- Closes the cable opening in the top of a battery tower's side cover, and lets the inverter's cables in.
- Datum: an M6 tapped seat on the module's upright side wall.
- The cover's top skin is 35.25 mm above the datum next to the module, and falls by about 0.4 mm to the outer end of the opening. Its opening is centred over the datum, 96 mm wide from front to back, and reaches 35 mm out from the seat. It narrows to about 94.8 mm at the outer end.
- The cables enter through a bought rubber grommet for a 20 mm hole in sheet metal.
- Beside the seat, an earth lug and a bracket begin 18 mm behind the datum and reach 21 mm above it.
- No load but the grommet. In view, beside white covers; damp garages.
- 20,000 a year.

The opening is horizontal and the only fixing is on an upright wall, so the piece is an angle. It is galvanised steel, 1.21 mm thick, pierced, notched and bent in a progressive die, then powder coated white.

The cap is 94 x 34.6 mm. It is level, so it is flush with the cover's skin next to the module and stands about 0.4 mm proud at the outer end. That leaves up to 1 mm of gap at the sides and 0.4 mm at the outer end. The sides of the opening also keep the piece from turning on its single screw.

Below the bend the sheet stays full width for only 8.5 mm from the top, which ends above the earth lug and the bracket. From there a 24 mm tongue runs down to the 6.6 mm screw hole and 10 mm past it.

The 20 mm grommet hole is 19 mm out from the seat, so the grommet's rim lies wholly on the cap. Outer corners have R1.

CAD program (OpenSCAD, mm):

```openscad
// Top blank. Closes the cable notch of the uppermost covers; the inverter's cables come in by the right one's grommet
// The origin is the datum, on the face of the seat; x runs along the wall, y is up and z points out from the wall

$fn = 96;

HEIGHT = 380;
SEAM = 0.4;   // between panel and cover
JOINT = 1.5;  // between two modules, whose skins scatter by 0.7 and grow by 0.6 when 30 K warmer
SKIN_Y = (HEIGHT - JOINT) / 2;
CLEAR_6 = 6.6;  // clearance hole
SHEET = 1.21;
SHEET_R = 1;
NOTCH_W = 96;  // way for cables and link plates
NOTCH_X = 340;
LINK_X = 305;
LINK_Y = 154;
LINK_W = 24;
BLANK_TOE = 10;
BLANK_LIP = 8.5;
BLANK_R = 1;
GROMMET_D = 20;
GROMMET_X = 324;

width = NOTCH_W - 2;
reach = NOTCH_X - LINK_X - SEAM;
top = SKIN_Y - LINK_Y;
side = [
    [LINK_W / 2, -BLANK_TOE],
    [LINK_W / 2, top - BLANK_LIP],
    [width / 2, top - BLANK_LIP],
    [width / 2, top + BLANK_LIP]
];
eps = 0.1;

// The space inside the bend, with sharp corners set back by the inside radius
module core() {
    bend = SHEET + SHEET_R;
    translate([-2 * BLANK_TOE, bend])
        square([top - bend + 2 * BLANK_TOE, 2 * reach]);
}

// Section of the bent sheet, drawn with y to the right and z up the page; runs on past the ends of the blank
module strip() {
    difference() {
        offset(r = SHEET_R + SHEET) core();
        offset(r = SHEET_R) core();
    }
}

// Outline seen square to the wall, all corners rounded
module outline() {
    offset(r = BLANK_R) offset(r = -2 * BLANK_R) offset(delta = BLANK_R)
        polygon(concat(side, [for (i = [3:-1:0]) [-side[i][0], side[i][1]]]));
}

// What a rounded outer corner of the cap leaves off
module corner_cut() {
    translate([width / 2 - BLANK_R, top + eps, reach - BLANK_R])
        rotate([90, 0, 0])
            linear_extrude(SHEET + SHEET_R + 2 * eps)
                difference() {
                    square(BLANK_R + eps);
                    circle(BLANK_R);
                }
}

difference() {
    intersection() {
        rotate([90, 0, 90])
            linear_extrude(2 * width, center = true)
                strip();
        translate([0, 0, -1])
            linear_extrude(reach + 1)
                outline();
    }

    corner_cut();
    mirror([1, 0, 0]) corner_cut();

    translate([0, 0, -eps])
        cylinder(d = CLEAR_6, h = SHEET + 2 * eps);

    translate([0, top + eps, GROMMET_X - LINK_X])
        rotate([90, 0, 0])
            cylinder(d = GROMMET_D, h = SHEET + 2 * eps);
}
```
